The case holds a meat grinder's worm gear in oil and carries its motor. From the auger's axis and the housing's front face, it receives: a socket with an 80 mm collar seated 6 mm back, a 59.9 mm sleeve to 63 mm and three M5 screws at 34.5 mm radius (110°, 230° and 350°); a 57 mm wheel centred 120 mm back; and a 40 x 12 mm bearing ending at 155 mm. The worm, 34 x 32 mm, stands 40.5 mm to the side; its motor, leaning 12°, has its face 50 mm below the axis, a 95 mm spigot and four M6 bolts on 115 mm. The housing, of 1.2 mm sheet, takes three M8 bolts in front (49 mm radius; 30°, 150° and 270°) and two on top (45.8 mm up, 13 and 67 mm back), and an M12 clamp screw crosses 19 mm back at 43°. The worm pushes with 1.4 kN, the mesh loses 132 W; 3,000 a year.

Heat and a crowded shape decide this part. At 3,000 a year I die cast it in aluminium A380, with 4 mm nominal walls and draft, and machine only the bores, faces and threads.

The main bores step down from the front: 81 mm for the collar, 60 mm for the sleeve, 58.5 mm round the wheel and 40 mm for the rear bearing. One set-up cuts them all, so both bearings line up. The wheel has 0.75 mm of room all round. The worm gets its own tower, which leaves about 3 mm beside its threads.

Fourteen fins, 2 mm thick at their tips and at 11 mm pitch, stand on the barrel: nine on the left, and five on the right as far as the tower. A 10 mm hole on top takes a breather and serves for filling. O-ring recesses at the sleeve and the motor's spigot keep the oil in there. The rear top bolt's hole breaks through into the oil room, so that bolt must be set in thread sealant.

The clamp screw's 13 mm passage comes close to one front bolt, and only 0.5 mm of metal is left there.

The model, in build123d:

```python
"""Gear case. The origin is on the auger's axis at the housing's front face, and z runs forward.

The worm stands upright here, so what is level in the housing is turned 12 degrees anticlockwise, seen from the front.
"""

from math import asin, cos, radians, sin, tan
from build123d import *

LENGTH = 240
HEIGHT = 280
AXIS_H = 233
SHEET = 1.2
BOLT_R, BOLT_ANGLES, TOP_BOLTS = 49, (30, 150, 270), (13, 67)
KNOB_Y = 19
KNOB_ANGLE = 43
MODULE = 2
STARTS = 3
TEETH = 25
WORM_D = 30
WHEEL_W = 15
LEAD_ANGLE = asin(STARTS * MODULE / WORM_D)
WHEEL_D = TEETH * MODULE / cos(LEAD_ANGLE)
CENTRES = (WORM_D + WHEEL_D) / 2
COLLAR_D = 80
LEAN = 12  # the motor leans toward the middle of the housing
SEAT_Z, NOSE_Z, SLEEVE_D = -6, -25.5, 60
WORM_Z = -LENGTH // 2  # the motor hangs in the middle, where it outweighs head, tray and a hand on the pusher
FRONT_BEARING_Z = -51
REAR_BEARING_Z = WORM_Z - 23
FRONT_BEARING = (25, 47, 12)
REAR_BEARING = (17, 40, 12)
SLEEVE_Z, CLIP_Z = FRONT_BEARING_Z - FRONT_BEARING[2], REAR_BEARING_Z - REAR_BEARING[2]
SCREW_R = 34.5
SCREW_ANGLES = (110, 230, 350)
CASE_WALL, DRAFT, CAST_R, BOSS_D, PAD_H = 4, 2, 1.5, 17, HEIGHT - SHEET - AXIS_H
BOLT_DRILL, BOLT_TAP, SCREW_DRILL, SCREW_TAP = 19.5, 17.5, 14.5, 12.5  # depths of the blind threads
FIN_T, FIN_W, FIN_REACH, FIN_PITCH, FIN_Z = 2, 50, 55, 11, -40  # cooling fins
WHEEL_ROOM = 58.5
BREATHER_Z = -90
BREATHER_H = 38
BREATHER_D = 10
WORM_ROOM, WORM_ROOF, MOTOR_FLANGE, MOTOR_PAD, ROOF_DRAFT = 21, 25, 104, 10, 1
MOTOR_DROP = 50
MOTOR_PCD, MOTOR_SPIGOT = 115, (95, 3)  # a built-in motor, held by its four tie bolts
SLEEVE_GROOVE = (63.1, -34, 2.7)
MOTOR_GROOVE = (99.2, 1.2)
KNOB_OUT = 87
CLAMP_D = 12
UP = (Align.CENTER, Align.CENTER, Align.MIN)
DOWN = (Align.CENTER, Align.CENTER, Align.MAX)


def polar(radius, angle):
    return radius * cos(radians(angle)), radius * sin(radians(angle))


def outline(points, plane=Plane.XY):
    """A closed outline; a third number rounds that corner."""
    with BuildSketch(plane) as sketch:
        Polygon(*[p[:2] for p in points], align=None)
        for x, y, radius in (p for p in points if len(p) == 3):
            fillet(sketch.vertices().sort_by_distance((x, y, 0))[0], radius)
    return sketch.sketch


def turn(points, mode=Mode.ADD):
    """Revolves a half section about z."""
    revolve(outline(points, Plane.XZ), Axis.Z, mode=mode)


def to_axis(points, radius=0):
    """Closes a half section on the axis, or on a bore."""
    return [(radius, points[0][1]), *points, (radius, points[-1][1])]


def drill(places, d, depth, thread=0, thread_depth=0):
    """Drilled holes with their points, down each place's -z; tapped if a thread is given."""
    with Locations(*places):
        Cylinder(d / 2, depth, align=DOWN, mode=Mode.SUBTRACT)
        with Locations((0, 0, -depth)):
            Cone(0, d / 2, 0.3 * d, align=DOWN, mode=Mode.SUBTRACT)
        if thread:
            Cylinder(thread / 2, thread_depth, align=DOWN, mode=Mode.SUBTRACT)


LEVEL = Rot(0, 0, LEAN)
CLAMP_AXIS = Pos(0, 0, -KNOB_Y) * Rot(0, 0, KNOB_ANGLE) * Rot(0, 90, 0)
MOTOR_FACE = Pos(CENTRES, -MOTOR_DROP, WORM_Z) * Rot(-90, 0, 0)
UNDERSIDE = MOTOR_FACE * Rot(180, 0, 0)
FRONT_HOLES = [LEVEL * Pos(*polar(BOLT_R, a), -SHEET) for a in BOLT_ANGLES]
TOP_HOLES = [LEVEL * Pos(0, PAD_H, -y) * Rot(-90, 0, 0) for y in TOP_BOLTS]
OIL_HOLE = LEVEL * Pos(0, BREATHER_H, BREATHER_Z) * Rot(-90, 0, 0)
SCREW_HOLES = [LEVEL * Pos(*polar(SCREW_R, a), SEAT_Z) for a in SCREW_ANGLES]
TIE_BOLTS = [polar(MOTOR_PCD / 2, a) for a in range(45, 360, 90)]
CASE_ROOM = [(SLEEVE_D / 2 - 0.3, 0), (WHEEL_ROOM / 2 - 1, WORM_Z - 13, 2), (REAR_BEARING[1] / 2 - 0.3, REAR_BEARING_Z + 1),
             (REAR_BEARING[1] / 2 - 0.5, CLIP_Z + 0.5), (17, CLIP_Z + 0.5), (16.5, CLIP_Z - 6, 1.5)]
CASE_BORES = [(WHEEL_ROOM, WORM_Z - WHEEL_W / 2 - 2), (SLEEVE_D, SLEEVE_Z - 1), (REAR_BEARING[1], CLIP_Z)]
NOSE_BACK = [(SLEEVE_D / 2 + CASE_WALL, NOSE_Z), (BOLT_R + 11, NOSE_Z + 1.5)]
FLANGE_ROOF = [(-20, -100), *[(x, MOTOR_PAD - MOTOR_DROP - abs(x) * tan(radians(ROOF_DRAFT))) for x in (-20, -0.5, 100)],
               (100, -100)]


def face_pads(stock=0):
    with Locations(*TOP_HOLES, OIL_HOLE), Locations((0, 0, stock)):
        Cylinder(BOSS_D / 2 + 2.5, 10, align=UP, mode=Mode.SUBTRACT)


def gear_case_casting(stock=0.5):
    """Parted at x = 0; slides form the nose with the main bore, the motor's flange with the worm's room, and the top bosses."""
    barrel, cap, tower = SLEEVE_D / 2 + CASE_WALL, REAR_BEARING[1] / 2 + CASE_WALL, WORM_ROOM + CASE_WALL
    with BuildPart() as part:
        # Motor flange and the tower round the worm.
        with BuildSketch(Plane(MOTOR_FACE).offset(MOTOR_PAD + 1)):
            Circle(MOTOR_FLANGE / 2)
            with Locations(*TIE_BOLTS):
                Circle(7)
            offset(amount=3)
            offset(amount=-3)
        extrude(amount=-MOTOR_PAD - 1 - stock, taper=DRAFT)
        extrude(outline(FLANGE_ROOF), LENGTH, both=True, mode=Mode.INTERSECT)
        side = [(MOTOR_PAD - 3 - MOTOR_DROP, tower + 0.5), (WORM_ROOF + CASE_WALL + 1, tower + 0.5, 13)]
        side += [(y, -z, *r) for y, z, *r in reversed(side)]
        extrude(outline(side, Plane.YZ.shift_origin((0, 0, WORM_Z))), CENTRES + tower, dir=(1, 0, 0), taper=1)
        fillet([e for e in part.edges() if abs(e.center().X - CENTRES - tower) < 0.01 and e.center().Y > -barrel], 11)
        fillet([e for e in part.edges() if e.is_interior and e.center().X > 1], CAST_R)
        # Barrel, and the nose with a lug for each bolt and screw.
        turn([(0, NOSE_Z), (barrel, NOSE_Z), (barrel - 1, WORM_Z - 16, 6), (cap, REAR_BEARING_Z - 3, 3),
              (cap, CLIP_Z - 9, 6), (0, CLIP_Z - 10)])
        with BuildSketch(Plane.XY.offset(NOSE_Z)):
            Circle(barrel + 1)
            for reach, width, angles in ((BOLT_R, BOSS_D, BOLT_ANGLES), (SCREW_R, 11, SCREW_ANGLES)):
                for a in angles:
                    SlotCenterPoint(polar(reach / 2, a + LEAN), polar(reach, a + LEAN), 7)
                    with Locations(polar(reach, a + LEAN)):
                        Circle(width / 2)
            offset(amount=3)
            offset(amount=-3)
        extrude(amount=stock - SHEET - NOSE_Z, taper=1)
        turn([*NOSE_BACK, (NOSE_BACK[1][0], NOSE_Z - 1)], Mode.SUBTRACT)
        # Fins down the barrel's left side, and on its right as far as the tower.
        for side, end in ((-1, WORM_Z - FIN_PITCH), (1, WORM_Z + tower)):
            with BuildSketch(Plane.YZ.offset(side * FIN_REACH)), Locations(*[(0, z) for z in range(FIN_Z, end, -FIN_PITCH)]):
                SlotOverall(FIN_W, FIN_T)
            extrude(amount=FIN_REACH, dir=(-side, 0, 0), taper=-DRAFT)
            fillet(part.edges(Select.NEW), 1)
        # Bosses for the top bolts and the breather.
        for place in (*TOP_HOLES, OIL_HOLE):
            with Locations(place * Pos(0, 0, -6) * Rot(0, LEAN, 0)):
                Cone(BOSS_D / 2 + 0.3, BOSS_D / 2 - 0.5, 24)
                fillet(part.edges(Select.NEW).sort_by(Axis.Z)[0], CAST_R)
                Cone(1.4, 2.1, 15, mode=Mode.SUBTRACT)
        face_pads(stock)
        # Cored seats and holes.
        for places, d, depth in (([Pos()], COLLAR_D, -SEAT_Z), (FRONT_HOLES, 6, BOLT_DRILL), (SCREW_HOLES, 3.9, SCREW_TAP),
                                 ([UNDERSIDE * Pos(p) for p in TIE_BOLTS], 4.5, MOTOR_PAD - 2),
                                 ([UNDERSIDE], MOTOR_SPIGOT[0] - 0.5, MOTOR_SPIGOT[1] + 2.5)):
            with Locations(*places), Locations((0, 0, stock)):
                Cone(d / 2 - depth * tan(radians(DRAFT)), d / 2, depth, align=DOWN, mode=Mode.SUBTRACT)
        fillet(part.edges(Select.LAST).filter_by(GeomType.CIRCLE).sort_by(Axis.Y)[-1], 0.6)
        turn(to_axis(CASE_ROOM), Mode.SUBTRACT)
        add(worm_room(), mode=Mode.SUBTRACT)
    return part.part


def worm_room():
    with BuildPart() as part:
        with BuildSketch(Plane(MOTOR_FACE)), Locations((WORM_ROOM, 0)):
            RectangleRounded(CENTRES + WORM_ROOM - CASE_WALL, 2 * WORM_ROOM, 9, align=(Align.MAX, Align.CENTER))
        extrude(amount=MOTOR_DROP + WORM_ROOF, taper=1)
        fillet(part.edges().group_by(Axis.Y)[-1], 7)
    return part.part


with BuildPart() as part:
    add(gear_case_casting())
    split(bisect_by=Plane(FRONT_HOLES[0]), keep=Keep.BOTTOM)
    face_pads()
    for d, floor in ((COLLAR_D + 1, SEAT_Z), *CASE_BORES):
        Hole(d / 2, -floor)
    with Locations((0, 0, SLEEVE_GROOVE[1])):
        Cylinder(SLEEVE_GROOVE[0] / 2, SLEEVE_GROOVE[2], align=UP, mode=Mode.SUBTRACT)
    drill(FRONT_HOLES, 6.8, BOLT_DRILL, 8, BOLT_TAP)
    drill(SCREW_HOLES, 4.2, SCREW_DRILL, 5, SCREW_TAP)
    with Locations(*TOP_HOLES):
        Hole(8 / 2, 20)
    with Locations(OIL_HOLE):
        Hole(BREATHER_D / 2, 12)
    with Locations(LEVEL * CLAMP_AXIS):
        Cylinder((CLAMP_D + 1) / 2, KNOB_OUT, align=UP, mode=Mode.SUBTRACT)
    with Locations(MOTOR_FACE):
        Box(MOTOR_PCD, MOTOR_PCD, 2, align=DOWN, mode=Mode.SUBTRACT)
        Hole(MOTOR_SPIGOT[0] / 2, MOTOR_SPIGOT[1] + 0.5)
        Hole(MOTOR_GROOVE[0] / 2, MOTOR_GROOVE[1])
        with Locations(*TIE_BOLTS):
            Hole(6 / 2, MOTOR_PAD + 2)

result = part.part
```
